This piece closes a steering servo's gear room and carries the servo on the car. Datum: middle of the servo's underside, z up, mm.
- Middle case: joint at z 23.2, 40 x 20; spigots 37.34 x 17.34, corners cut by 5, up to z 27.
- M2 screws from below at (±17.6, ±7.6), ending at z 26.7.
- Car: mounting face z 26; 4.5 holes on 48 x 10, open outward through 2.7 slots.
- Output, x -10: shaft 5.99, bearing 6 x 10 x 2.5 from z 34.1, O-ring 6 x 0.8 above; wheel 16.9 wide up to z 30.9; horn above z 39.
- Stop pin 2.5 at radius 5.7, up to z 33.6, towards -x at neutral: stop it at ±95°, 447 N.
- Gear pins at x 0.4 and 8.8 up to z 36.2, in bushes 4.02 x 1.6, flanges 5.4 x 0.3 with faces at z 34.1. Gears there: 13.9 and 4.1 wide, up to z 33.9.
- Bearing load 345 N, at the stop; 10,000 a year.

Bearing, bushes and stop must keep their places under load, so the case is milled from 6061-T6. Gear room, seats and ears are cut from below in one clamping, then the top.

The room is 37.4 x 17.4, which leaves 1.3 mm walls and 0.03 mm a side round the spigots. Its corners are cut off to keep metal round the four M2 threads.

The ceiling is stepped. Over the output wheel it lies at z 31.3; only the upper gears, stop pin and shaft get recesses up to 34.1. The pin's track ends in two 2.6 mm cradles that fit its shape: 447 N on the 1.65 x 2.1 mm outside the shaft's recess is 129 MPa.

The bearing is pressed into a 9.99 seat. Above it a 7.3 mm seat squeezes the O-ring by 18% on the shaft. The bush seats are drilled on to z 36.7, which leaves 0.8 mm of roof. The ears are 2.3 thick and blend into the end walls.

The part in build123d (millimetres):

```python
"""Top case."""

import math
from collections import namedtuple
from build123d import *

CASE_L, CASE_W, CASE_H = 40, 20, 37.5
CORNER_R = 2
DECK_Z = 23.2  # joint of middle case and top case, level with the gear deck
TOP_CHAMFER = 1.5
EDGE_BREAK = 0.2
LEAD_IN = 0.3
BOSS_D, BOSS_H, BOSS_CHAMFER = 11.2, 0.9, 0.5
SHAFT_HOLE_D = 6.3
EAR_SPAN, EAR_W, EAR_Z, EAR_T = 53.6, 18.4, 26, 2.3
EAR_BLEND_R, EAR_TIP_R, EAR_EDGE_R = 4, 2.2, 0.4
EAR_ROOT_R, EAR_BREAK = 0.3, 0.15
MOUNT_PITCH_X, MOUNT_PITCH_Y = 48, 10
MOUNT_D, MOUNT_SLOT_W = 4.5, 2.7
SCREW_X, SCREW_Y = 17.6, 7.6
SCREW_D = 2
SCREW_THREAD_L, SCREW_DRILL_D, SCREW_DRILL_L = 4.5, 1.6, 6
ROOM_L, ROOM_W, ROOM_CORNER, ROOM_R = 37.4, 17.4, 5, 3.5
Mesh = namedtuple("Mesh", "pinion wheel module shift backlash")
MESH_1 = Mesh(9, 47, 0.3, 0.35, 0.06)  # module 0.3 is the finest hob
MESH_4 = Mesh(11, 41, 0.4, 0.4, 0.02)  # the output gear's nickel takes some of this backlash
OUTPUT_X = -10
CENTRE_X = OUTPUT_X + (MESH_4.pinion + MESH_4.wheel) * MESH_4.module / 2
MOTOR_X = CENTRE_X + (MESH_1.pinion + MESH_1.wheel) * MESH_1.module / 2  # the second gear stands over the motor
TRAVEL, OVERTRAVEL = 90, 5  # each way from neutral, and on from there to the stops
BUSH_SEAT_D = 4
BUSH_L = 1.6
BUSH_FLANGE_T = 0.3
SPOT_FACE_D = 5.6
REAM_STOCK, REAM_ROOM = 0.2, 0.5  # a blind seat is drilled this much smaller and deeper
BUSH_SEAT_L = BUSH_L + 0.2  # the reamer's lead lies beyond the bush
SHIM_T = 0.3
GEAR_PLAY = 0.2  # end play; the shim sets it between 0.1 and this
WHEEL_1_W = 1
WHEEL_3_W = 2.2
PINION_1_L = 1.9
PINION_3_L = 4.5
WHEEL_GAP = 0.5  # between gears that pass over each other; 0.3 is left when the lower one floats up
GEAR_1_Z = DECK_Z + BUSH_FLANGE_T
GEAR_2_Z = GEAR_1_Z + WHEEL_1_W + WHEEL_GAP
GEAR_3_Z = GEAR_1_Z + WHEEL_1_W + PINION_1_L + WHEEL_GAP
WHEEL_3_Z = GEAR_3_Z + PINION_3_L
CEILING_Z = WHEEL_3_Z + WHEEL_3_W + SHIM_T + GEAR_PLAY
TOP_BUSH_Z = CEILING_Z + BUSH_FLANGE_T
BEARING_W = 2.5
BEARING_RELIEF_D, BEARING_RELIEF_H = 8.6, 0.2
BEARING_SEAT_D = 9.99  # N7: the outer rings are pressed into the output gear and the top case
END_PLAY = 0.1  # under the upper bearing, so that the case screws don't load the balls
OUTPUT_Z = GEAR_2_Z  # underside of the skirt, on the post's shoulder
SKIRT_H = 1.9
OUTPUT_WHEEL_W = 4
STOP_R = 5.7
STOP_PIN_D = 2.5
O_RING_SEAT_D = 7.3
O_RING_SEAT_H = 0.9
OUTPUT_TOP_Z = OUTPUT_Z + SKIRT_H + OUTPUT_WHEEL_W
SEAT_Z = CEILING_Z + BEARING_W
SEAL_Z = SEAT_Z + BEARING_RELIEF_H
ROOM_TOP_Z = OUTPUT_TOP_Z + END_PLAY + 0.3
STOP_TRACK_W, STOP_TRACK_SHORT, CRADLE_D, GEAR_RECESS_R = 3.4, 8, 2.6, 7.2  # in the top case; the track ends 8 degrees before each cradle
CRADLE_ANGLE = TRAVEL + OVERTRAVEL - math.degrees((CRADLE_D - STOP_PIN_D) / 2 / STOP_R)
ON_BASE = (Align.CENTER, Align.CENTER, Align.MIN)
UNDER = (Align.CENTER, Align.CENTER, Align.MAX)
SCREW_PLACES = [(sx * SCREW_X, sy * SCREW_Y) for sx, sy in ((1, 1), (-1, 1), (-1, -1), (1, -1))]
CRADLE_PLACES = [(OUTPUT_X - STOP_R * math.cos(math.radians(CRADLE_ANGLE)), s * STOP_R * math.sin(math.radians(CRADLE_ANGLE))) for s in (1, -1)]


def level(z):
    return Plane.XY.offset(z)


def lead_in(d, way, size=LEAD_IN):
    """The chamfer at the mouth of a bore that runs up (way 1) or down (-1) from z = 0."""
    return Solid.make_cone(d / 2 + size, d / 2, size, Plane(origin=(0, 0, 0), x_dir=(1, 0, 0), z_dir=(0, 0, way)))


def case_outline():
    with BuildSketch() as outline:
        RectangleRounded(CASE_L, CASE_W, CORNER_R)
    return outline.sketch


def room_outline(inset=0):
    """The room in plan: its corners are cut off to leave metal round the case screws."""
    with BuildSketch() as room:
        Rectangle(ROOM_L - 2 * inset, ROOM_W - 2 * inset)
        chamfer(room.vertices(), ROOM_CORNER - inset * (2 - math.sqrt(2)))
        fillet(room.vertices(), ROOM_R - inset)
    return room.sketch


def ear_outline(slotted=True):
    """The top case in plan at the ears."""
    with BuildSketch() as ears:
        RectangleRounded(CASE_L, CASE_W, CORNER_R)
        RectangleRounded(EAR_SPAN, EAR_W, EAR_TIP_R)
        fillet([v for v in ears.vertices() if abs(v.X) < CASE_L / 2 and abs(v.Y) < CASE_W / 2 - 0.1], EAR_BLEND_R)
        if slotted:
            with GridLocations(MOUNT_PITCH_X, MOUNT_PITCH_Y, 2, 2):
                Circle(MOUNT_D / 2, mode=Mode.SUBTRACT)
            with GridLocations(EAR_SPAN, MOUNT_PITCH_Y, 2, 2):
                Rectangle(EAR_SPAN - MOUNT_PITCH_X, MOUNT_SLOT_W, mode=Mode.SUBTRACT)
            fillet([v for v in ears.vertices() if abs(abs(abs(v.Y) - MOUNT_PITCH_Y / 2) - MOUNT_SLOT_W / 2) < 0.01], EAR_EDGE_R)
    return ears.sketch


def stop_track_outline():
    """The stop pin sweeps this track; beyond each end a cradle of its own shape stops it."""
    reach = CRADLE_ANGLE - STOP_TRACK_SHORT
    with BuildSketch() as track:
        with BuildLine(mode=Mode.PRIVATE) as middle:
            CenterArc((OUTPUT_X, 0), STOP_R, 180 - reach, 2 * reach)
        SlotArc(middle.wire(), STOP_TRACK_W)
    return track.sketch


def gear_recess_outline():
    with BuildSketch() as recess:
        with Locations(((CENTRE_X + MOTOR_X) / 2, 0)):
            SlotCenterToCenter(MOTOR_X - CENTRE_X, 2 * GEAR_RECESS_R)
    return recess.sketch


def ears():
    """Both ears, with their upper edges broken and their roots blended into the end walls."""
    with BuildPart() as blend:
        with BuildSketch(level(EAR_Z)):
            Rectangle(EAR_SPAN, EAR_SPAN)
        extrude(amount=EAR_T)
        with BuildSketch(level(EAR_Z)):
            add(case_outline())
        extrude(amount=2 * EAR_T)
        fillet(blend.faces().filter_by(Plane.XY).sort_by(Axis.Z)[1].inner_wires()[0].edges(), EAR_ROOT_R)
        with BuildSketch(level(EAR_Z + EAR_T)):
            Rectangle(CASE_L + 2 * EAR_ROOT_R + EDGE_BREAK, EAR_W - 2 * EAR_BREAK)
        extrude(amount=EAR_T, mode=Mode.INTERSECT)
    with BuildPart() as plate:
        with BuildSketch(level(EAR_Z)):
            add(ear_outline())
        extrude(amount=EAR_T)
        chamfer(plate.edges().group_by(Axis.Z)[-1], EAR_BREAK)
        add(blend.part)
    return plate.part


with BuildPart() as case:
    with BuildSketch(level(DECK_Z)):
        add(case_outline())
    extrude(amount=CASE_H - DECK_Z)
    chamfer(case.edges().group_by(Axis.Z)[-1], TOP_CHAMFER)
    add(ears())
    with Locations((OUTPUT_X, 0, CASE_H)):
        Cylinder(BOSS_D / 2, BOSS_H, align=ON_BASE)
    chamfer(case.edges().group_by(Axis.Z)[-1], BOSS_CHAMFER)
    # Gear room, with deeper recesses for the stop pin and the upper gears
    with BuildSketch(level(DECK_Z)):
        add(room_outline())
    extrude(amount=ROOM_TOP_Z - DECK_Z, mode=Mode.SUBTRACT)
    chamfer(case.faces().sort_by(Axis.Z)[0].inner_wires()[0].edges(), LEAD_IN)
    with BuildSketch(level(ROOM_TOP_Z)):
        add(stop_track_outline())
        with Locations(*CRADLE_PLACES):
            Circle(CRADLE_D / 2)
        with Locations((OUTPUT_X, 0)):
            Circle(BEARING_SEAT_D / 2 + LEAD_IN)
        add(gear_recess_outline())
    extrude(amount=CEILING_Z - ROOM_TOP_Z, mode=Mode.SUBTRACT)
    # Upper bearing, relief for its inner ring, O-ring seat and shaft hole
    with Locations((OUTPUT_X, 0, CEILING_Z)):
        Cylinder(BEARING_SEAT_D / 2, BEARING_W, align=ON_BASE, mode=Mode.SUBTRACT)
        add(lead_in(BEARING_SEAT_D, 1), mode=Mode.SUBTRACT)
        Cylinder(BEARING_RELIEF_D / 2, SEAL_Z - CEILING_Z, align=ON_BASE, mode=Mode.SUBTRACT)
        Cylinder(SHAFT_HOLE_D / 2, CASE_H, align=ON_BASE, mode=Mode.SUBTRACT)
    with Locations((OUTPUT_X, 0, SEAL_Z)):
        Cylinder(O_RING_SEAT_D / 2, O_RING_SEAT_H, align=ON_BASE, mode=Mode.SUBTRACT)
        add(lead_in(O_RING_SEAT_D, 1, EDGE_BREAK), mode=Mode.SUBTRACT)
    # Seats of the upper bushes
    with Locations((CENTRE_X, 0, TOP_BUSH_Z), (MOTOR_X, 0, TOP_BUSH_Z)):
        Cylinder(SPOT_FACE_D / 2, BUSH_FLANGE_T, align=UNDER, mode=Mode.SUBTRACT)
        Cylinder(BUSH_SEAT_D / 2, BUSH_SEAT_L, align=ON_BASE, mode=Mode.SUBTRACT)
        Cylinder((BUSH_SEAT_D - REAM_STOCK) / 2, BUSH_SEAT_L + REAM_ROOM, align=ON_BASE, mode=Mode.SUBTRACT)
        add(lead_in(BUSH_SEAT_D, 1), mode=Mode.SUBTRACT)
    with Locations(*[(x, y, DECK_Z) for x, y in SCREW_PLACES]):
        Cylinder(SCREW_D / 2, SCREW_THREAD_L, align=ON_BASE, mode=Mode.SUBTRACT)
        Cylinder(SCREW_DRILL_D / 2, SCREW_DRILL_L, align=ON_BASE, mode=Mode.SUBTRACT)

result = case.part
```
